- Joins a robot arm's lowest joint to its mounting plate, and takes in the cable. Datum: mounting face and centre axis; angles from one pin.
- Plate, below: four M8 bolts on a 170 mm circle at 45°, 135°, 225° and 315°, and two 8 mm pins on it at 0° and 180°, standing 8 mm high.
- Joint, above: coupling face at 91 mm, 148 mm across, with a spigot of 117.9 mm reaching 7 mm down. Twelve M6 screws on a 131 mm circle, the first at 15°, stand in the foot.
- An M3 screw clocks the joint radially at 0°, 4 mm below that face.
- The joint above turns and is about 153 mm across. The bolts must be reached past it.
- Cable socket: M20 thread, flange 27 mm, at 90° and 34 mm up. Its wires rise through the middle.
- Load: 330 N·m tilting or twisting, 455 N·m in a shock.
- At most 200 mm across. IP54 above the plate. 5,000 a year.

Wide below and narrow above, the foot is a cone from 190 to 148 mm, hollow for the wires. It is die-cast in A380 with 4 mm walls, 3.2 mm round the bolts' pockets, which are ample: 455 N·m puts about 7 MPa of bending in the wall under the coupling.

The M8 bolts stand outside the joint above, in open pockets 18 mm wide, so a key reaches them from the top. Each clamps a 12 mm lug, with up to 4 × 455 / (4 × 0.17) = 2.7 kN on one bolt.

One pin fits a round hole of 8.02 mm. The other has a slot of 10 x 8.04 mm that points at the first, so the pins fix the angle without fighting over their distance.

Bosses inside carry the twelve M6 threads. A slide forms the recess for the socket, whose wall is 7.5 mm thick. The casting is tumbled first. Then both faces, the pilot bore and the holes are machined, and they are masked while the bright surface is lacquered, since lacquer would close the pins' fit.

The skirt, the 8 mm ring under the coupling and the socket's recess have 1.5° of draft, since straight walls would drag in the die. That takes 0.4 mm off the radius at the skirt's top, and adds 0.2 mm at the ring's foot. The recess widens outward from 30 mm at the socket's flange.

The model, in CadQuery:

```python
"""Foot."""

import math
import cadquery as cq

SHOULDER_HEIGHT = 181  # mounting face to axis 2
PITCH = {6: 1}
CORE = {6: 5}
CLEAR = {8: 8.5}
LEAD_IN = 0.5
DRAFT = math.tan(math.radians(1.3))
SPIGOT = 7
ALIGN_AT = 4

# the large joint's coupling
PORT_Z, PORT_R = 90, 74
PILOT_R, BOLT_R, BOLTS, BOLT_M, BOLT_THREAD = 59, 65.5, 12, 6, 11

FOOT_R, FOOT_H, FOOT_SKIRT, FOOT_RING = 95, SHOULDER_HEIGHT - PORT_Z, 16, 8
FOOT_BOLT_R, FOOT_LUG, FOOT_POCKET_R, FOOT_PIN = 85, 12, 9, 8
FOOT_WALL, FOOT_BOSS, FOOT_BOSS_R, FOOT_PIN_BOSS_R, FOOT_PIN_CORE = 4, 17, 5.5, 6.5, 36
FOOT_PIN_PLAY, FOOT_PIN_DEPTH, FOOT_SLOT = 0.02, 9, (10, 8.04)  # one pin stands in a round hole, the other in a slot that points at it
INLET_Z, INLET_FLAT, INLET_SEAT_D, INLET_WALL, INLET_RIM = 34, 84, 30, 7, 3  # socket for the controller's cable
FOOT_DRAFT = math.tan(math.radians(1.5))  # of the skirt, the ring under the coupling and the socket's recess


def polar(r, angle):
    return r * math.cos(math.radians(angle)), r * math.sin(math.radians(angle))


def circle_of(r, count, start=0.0):
    return [polar(r, start + 360 * k / count) for k in range(count)]


def turned(points):
    """A turned piece from its half section (r, z)."""
    return cq.Workplane("XZ").polyline(points).close().revolve(360, (0, 0, 0), (0, 1, 0))


def level(z):
    return cq.Workplane("XY", origin=(0, 0, z))


def rounded(width, height, r):
    return cq.Sketch().rect(width, height).vertices().fillet(r)


def machine_port(piece):
    """The tapped half of a coupling: pilot H7 with its lead-in, ring of threads, thread of the alignment screw."""
    pilot = [(0, FOOT_H), (PILOT_R + LEAD_IN, FOOT_H), (PILOT_R, FOOT_H - LEAD_IN), (PILOT_R, FOOT_H - FOOT_RING - 1), (0, FOOT_H - FOOT_RING - 1)]
    bolts = level(FOOT_H).pushPoints(circle_of(BOLT_R, BOLTS, 180 / BOLTS))
    threads = bolts.circle(BOLT_M / 2).extrude(-BOLT_THREAD)
    cores = bolts.circle(CORE[BOLT_M] / 2).extrude(-BOLT_THREAD - 2 * PITCH[BOLT_M])
    align = (
        cq.Workplane("YZ", origin=(PORT_R + 2, 0, FOOT_H - ALIGN_AT))
        .circle(3 / 2)
        .extrude(-(PORT_R - PILOT_R + 3))
    )
    return piece.cut(turned(pilot)).cut(threads).cut(cores).cut(align)


FOOT_BOLTS = circle_of(FOOT_BOLT_R, 4, 45)
FOOT_PINS = circle_of(FOOT_BOLT_R, 2)
INLET = cq.Workplane(cq.Plane(origin=(0, INLET_FLAT, INLET_Z), xDir=(1, 0, 0), normal=(0, 1, 0)))  # facing outward


def foot_section():
    """The outside, from the mounting face to the coupling."""
    skirt_top, ring_foot = FOOT_R - (FOOT_SKIRT - 1) * FOOT_DRAFT, PORT_R + (FOOT_RING - 0.3) * FOOT_DRAFT
    return [(FOOT_R - 1, 0), (FOOT_R, 1), (skirt_top, FOOT_SKIRT), (ring_foot, FOOT_H - FOOT_RING), (PORT_R, FOOT_H - 0.3), (PORT_R - 0.3, FOOT_H)]


def foot_lobes(count, start, at, r, z):
    """Rounded at the radius given, open outward, and widening from z upward."""
    return (
        level(z)
        .polarArray(at + 10, start, 360, count)
        .slot2D(20 + 2 * r, 2 * r)
        .extrude(FOOT_H + 2 - z, taper=-0.8)
    )


def foot_pockets():
    """Over the four M8 bolts."""
    return foot_lobes(4, 45, FOOT_BOLT_R, FOOT_POCKET_R, FOOT_LUG)


def foot_room():
    """The inside as cast: walls round the pockets, and bosses for the coupling's screws, the two pins and the socket."""
    r, top = FOOT_R - FOOT_WALL, FOOT_H - FOOT_RING
    socket = (
        cq.Workplane("XY", origin=(0, INLET_FLAT - INLET_WALL + 15, -3))
        .placeSketch(rounded(INLET_SEAT_D + 2 * INLET_RIM, 30, FOOT_WALL))
        .extrude(FOOT_H, taper=-0.8)
    )
    return (
        turned([(0, -2), (r, -2), (r - (FOOT_SKIRT + 2) * DRAFT, FOOT_SKIRT), (PORT_R - FOOT_WALL, top), (0, top)])
        .cut(foot_lobes(4, 45, FOOT_BOLT_R, FOOT_POCKET_R + FOOT_WALL - 1, -3))
        .cut(foot_lobes(2, 0, FOOT_BOLT_R, FOOT_PIN_BOSS_R, -3))
        .cut(foot_lobes(BOLTS, 180 / BOLTS, BOLT_R, FOOT_BOSS_R, FOOT_H - FOOT_BOSS))
        .cut(socket)
    )


def foot_cores():
    """They hollow the pins' bosses, and the socket's under its seat."""
    hollow = (
        cq.Workplane("XY", origin=(0, INLET_FLAT + 1, -2))
        .placeSketch(rounded(INLET_SEAT_D, 10, 3))
        .extrude(INLET_Z, taper=2)
        .cut(INLET.circle(INLET_SEAT_D / 2 + INLET_RIM).extrude(15, both=True))
    )
    cone = cq.Solid.makeCone(FOOT_PIN / 2 - 0.4, FOOT_PIN / 2 - 2.5, FOOT_PIN_CORE + 2)
    pins = level(-2).pushPoints(FOOT_PINS).eachpoint(lambda loc: cone.moved(loc), True)
    return hollow.union(pins)


piece = turned([(0, 0), *foot_section(), (0, FOOT_H)])
piece = piece.cut(foot_room()).cut(foot_pockets()).cut(foot_cores())
piece = machine_port(piece)
piece = piece.cut(level(FOOT_LUG).pushPoints(FOOT_BOLTS).circle(CLEAR[8] / 2).extrude(-FOOT_LUG))

round_pin = level(0).pushPoints(FOOT_PINS[:1])
piece = piece.cut(round_pin.circle((FOOT_PIN + FOOT_PIN_PLAY) / 2).extrude(FOOT_PIN_DEPTH))
piece = piece.cut(round_pin.circle((FOOT_PIN - 0.2) / 2).extrude(FOOT_PIN_DEPTH + 1))
piece = piece.cut(level(0).pushPoints(FOOT_PINS[1:]).slot2D(*FOOT_SLOT).extrude(FOOT_PIN_DEPTH))

seat = cq.Solid.makeCone(
    INLET_SEAT_D / 2,
    INLET_SEAT_D / 2 + 15 * FOOT_DRAFT,
    15,
    cq.Vector(0, INLET_FLAT, INLET_Z),
    cq.Vector(0, 1, 0),
)
piece = piece.cut(cq.Workplane(obj=seat))
piece = piece.cut(INLET.circle(20 / 2).extrude(-(INLET_WALL + 2)))

result = piece
```
